This plate closes one end of an air slide's fixed frame and feeds air into its piston rod. Datum: rod axis in the inner face; x outward, y up, z across.

- Two 12.68 mm shafts, ends tapped 1/4-20, enter 5 mm at z ±25.4; a bumper round each pushes 900 N outward.
- The 9.48 mm rod enters 5 mm. A 1/4-28 hollow screw holds it: head 11.5 x 4, cross hole at x 8.2. O-rings: 9 x 1.5 round the rod, 7 x 1 under the head.
- 3/8-24 stop screw with an 8 x 11 pad at y −7.8, z −9.3, locked from above by a 10-32 screw at x 10.5.
- Base, all at x 7.9: 1/4-20 at z ±18.3, 3/16 dowels at z ±33.
- Outer face, kept flush: 10-32 at (y, z) −9.2, 9; 6, 9; 6, −16.4; 3/16 dowels at 6, ±33.
- 10-32 air fittings, 7 bar, above or below; a flush plug, 4 mm long, shuts the unused port.

The carriage fills y ±12.7. It must clear a flat base under the plate's feet; with the slide turned over and the carriage bolted down, the plate must clear the base. 500 a year.

The plate is milled from 6061-T6 and anodised; the many holes on four faces suit milling at 500 a year.

Thickness adds up along a shaft: 5 mm of seat, 4.2 mm of web and 6.7 mm for a sunk screw head make 15.9 mm. The blow shears that web at 900/(π x 9.5 x 4.2) = 7 MPa.

The plate is 25.4 mm high but sits 1.6 mm low, from y −14.3 to 11.1. The carriage therefore clears the base at the feet, and the plate clears it when the slide is turned over.

A 2.5 mm hole joins a port in the top to one in the foot, crossing the rod screw's hole at x 8.2, so one port is always free. The rod's socket is 9.7 mm, loose enough for the rod to find its own line, with the O-ring in a groove. The stop pad works in a 9.7 mm well, which leaves it room to swell. The rod screw's head sits in a 4.2 mm counterbore, just under the face.

The part in FreeCAD (millimetres):

```python
"""Anchor plate. The left end, to which the rod screw clamps the rod."""

import math
import FreeCAD as App
import Part
from FreeCAD import Vector

INCH = 25.4
WIDTH = 3 * INCH
THICK = 1 * INCH
PLATE_T = 5 / 8 * INCH
END_GAP = INCH / 8  # between body and plate at the end of the stroke
STEP = INCH / 16  # the body stands proud on one broad face, the plates on the other
SHAFT_PITCH = 2 * INCH
EDGE = 0.3  # edge break and lead-in
UNF_10_D, UNF_10_DRILL = 0.19 * INCH, 4.05
UNC_14_D, UNC_14_DRILL = INCH / 4, 5.1
UNF_38_D = 3 / 8 * INCH
POINT = 140  # point angle of the drills
DOWEL_D, DOWEL_DEPTH = 3 / 16 * INCH, 5
DOWEL_DRILL, DOWEL_DRILLED = 4.6, 5.8
SHAFT_D = INCH / 2
SEAT_DEPTH = 5
SCREW_HOLE, HEAD_HOLE, HEAD_DEPTH = 6.75, 10.3, 6.7
AIR_HOLE = 2.5
ROD_SOCKET_D = 9.7
ROD_GROOVE_D = 11.9
ROD_GROOVE_W = 2
ROD_GROOVE_AT = 1.2
PORT_X, PORT_DEPTH, PORT_DRILLED, PORT_LEAD = 8.2, 4.7, 6, 0.15
ROD_HEAD_HOLE, ROD_HEAD_DEPTH = 12, 4.2
HEAD_SEAL_D = 9
HEAD_SEAL_DEPTH = 0.8
STOP_Y, STOP_Z = -7.8, -9.3
WELL_D = 9.7
PAD_L = 11
WELL_DEPTH = PAD_L - END_GAP
LOCK_X, LOCK_TAPPED, LOCK_DRILLED = 10.5, 17, 18.5
TOOL_ROWS, TOOL_Z = 0.6 * INCH, 9
TOOL_HIGH, TOOL_LOW = -STEP + TOOL_ROWS / 2, -STEP - TOOL_ROWS / 2
TOOL_HOLES = [(TOOL_LOW, TOOL_Z), (TOOL_HIGH, TOOL_Z)]
TOOL_BLIND, TOOL_TAPPED, TOOL_DRILLED = (TOOL_HIGH, TOOL_Z - INCH), 8, 9.3
DOWEL_PITCH = 2.6 * INCH  # in the outer face and in the foot
TOP_Y, FOOT_Y = -STEP + THICK / 2, -STEP - THICK / 2
FOOT_PITCH, FOOT_TAPPED, FOOT_DRILLED = 23 / 16 * INCH, 9, 11

X, Y, Z = Vector(1, 0, 0), Vector(0, 1, 0), Vector(0, 0, 1)


def point_length(d):
    return d / 2 / math.tan(math.radians(POINT / 2))


def section(points):
    """Half a section for a revolve about z, from (diameter, z) corners."""
    corners = [Vector(d / 2, 0, z) for d, z in points]
    return Part.Face(Part.makePolygon(corners + corners[:1]))


def blind_hole(at, out, d, depth, drill, drilled, lead=EDGE):
    """A tapped or reamed hole, with its lead-in and the drilled end below it, in the face at a point with the normal out."""
    profile = section([(0, 0), (d + 2 * lead, 0), (d, -lead), (d, -depth), (drill, -depth), (drill, -drilled), (0, -drilled - point_length(drill))])
    hole = profile.revolve(Vector(0, 0, 0), Z, 360)
    hole.Placement = App.Placement(at, App.Rotation(Z, out))
    return hole


def dowel_hole(at, out):
    return blind_hole(at, out, DOWEL_D, DOWEL_DEPTH, DOWEL_DRILL, DOWEL_DRILLED)


def plate_with_socket(depth):
    """The plate before the rod screw's hole and counterbore are cut; origin on the rod's axis in the inner face."""
    plate = Part.makeBox(PLATE_T, THICK, WIDTH, Vector(0, FOOT_Y, -WIDTH / 2))
    plate = plate.makeChamfer(EDGE, [e for e in plate.Edges if e.BoundBox.XLength < 0.01])

    # Shaft seats, the rod's socket and the stroke adjuster
    holes = [
        Part.makeCylinder(ROD_SOCKET_D / 2, depth, Vector(0, 0, 0), X),
        Part.makeCylinder(UNF_38_D / 2, PLATE_T, Vector(0, STOP_Y, STOP_Z), X),
        Part.makeCylinder(WELL_D / 2, WELL_DEPTH, Vector(0, STOP_Y, STOP_Z), X),
    ]
    for z in (-SHAFT_PITCH / 2, SHAFT_PITCH / 2):
        holes.append(Part.makeCylinder(SHAFT_D / 2, SEAT_DEPTH, Vector(0, 0, z), X))
    # Shaft screws and tooling holes
        holes.append(Part.makeCylinder(SCREW_HOLE / 2, PLATE_T, Vector(0, 0, z), X))
        holes.append(Part.makeCylinder(HEAD_HOLE / 2, HEAD_DEPTH, Vector(PLATE_T, 0, z), -X))
    for y, z in TOOL_HOLES:
        holes.append(Part.makeCylinder(UNF_10_D / 2, PLATE_T, Vector(0, y, z), X))
    plate = plate.cut(holes)
    mouths = [
        e for e in plate.Edges
        if type(e.Curve) == Part.Circle
        and (abs(e.CenterOfMass.x) < 0.001 or abs(e.CenterOfMass.x - PLATE_T) < 0.001)
    ]
    plate = plate.makeChamfer(EDGE, mouths)

    holes = [blind_hole(Vector(PLATE_T, *TOOL_BLIND), X, UNF_10_D, TOOL_TAPPED, UNF_10_DRILL, TOOL_DRILLED)]
    for z in (-DOWEL_PITCH / 2, DOWEL_PITCH / 2):
        holes.append(dowel_hole(Vector(PLATE_T, TOOL_HIGH, z), X))
    # Air way from both ports to the socket, and the socket's O-ring groove
    for y, out in ((TOP_Y, Y), (FOOT_Y, -Y)):
        holes.append(blind_hole(Vector(PORT_X, y, 0), out, UNF_10_D, PORT_DEPTH, UNF_10_DRILL, PORT_DRILLED, PORT_LEAD))
    holes.append(Part.makeCylinder(AIR_HOLE / 2, THICK, Vector(PORT_X, FOOT_Y, 0), Y))
    holes.append(Part.makeCylinder(ROD_GROOVE_D / 2, ROD_GROOVE_W, Vector(ROD_GROOVE_AT, 0, 0), X))
    # Lock of the stroke adjuster
    holes.append(blind_hole(Vector(LOCK_X, TOP_Y, STOP_Z), Y, UNF_10_D, LOCK_TAPPED, UNF_10_DRILL, LOCK_DRILLED))
    # Foot
    for z in (-DOWEL_PITCH / 2, DOWEL_PITCH / 2):
        holes.append(dowel_hole(Vector(PLATE_T / 2, FOOT_Y, z), -Y))
    for z in (-FOOT_PITCH / 2, FOOT_PITCH / 2):
        holes.append(blind_hole(Vector(PLATE_T / 2, FOOT_Y, z), -Y, UNC_14_D, FOOT_TAPPED, UNC_14_DRILL, FOOT_DRILLED))
    return plate.cut(holes)


blank = plate_with_socket(SEAT_DEPTH)
head_face = Vector(PLATE_T, 0, 0)
plate = blank.cut([
    Part.makeCylinder(SCREW_HOLE / 2, PLATE_T, head_face, -X),
    Part.makeCylinder(ROD_HEAD_HOLE / 2, ROD_HEAD_DEPTH, head_face, -X),
    Part.makeCylinder(HEAD_SEAL_D / 2, ROD_HEAD_DEPTH + HEAD_SEAL_DEPTH, head_face, -X),
    Part.makeCone(ROD_HEAD_HOLE / 2 + EDGE, ROD_HEAD_HOLE / 2, EDGE, head_face, -X),
])

result = plate.removeSplitter()
Part.show(result)
```
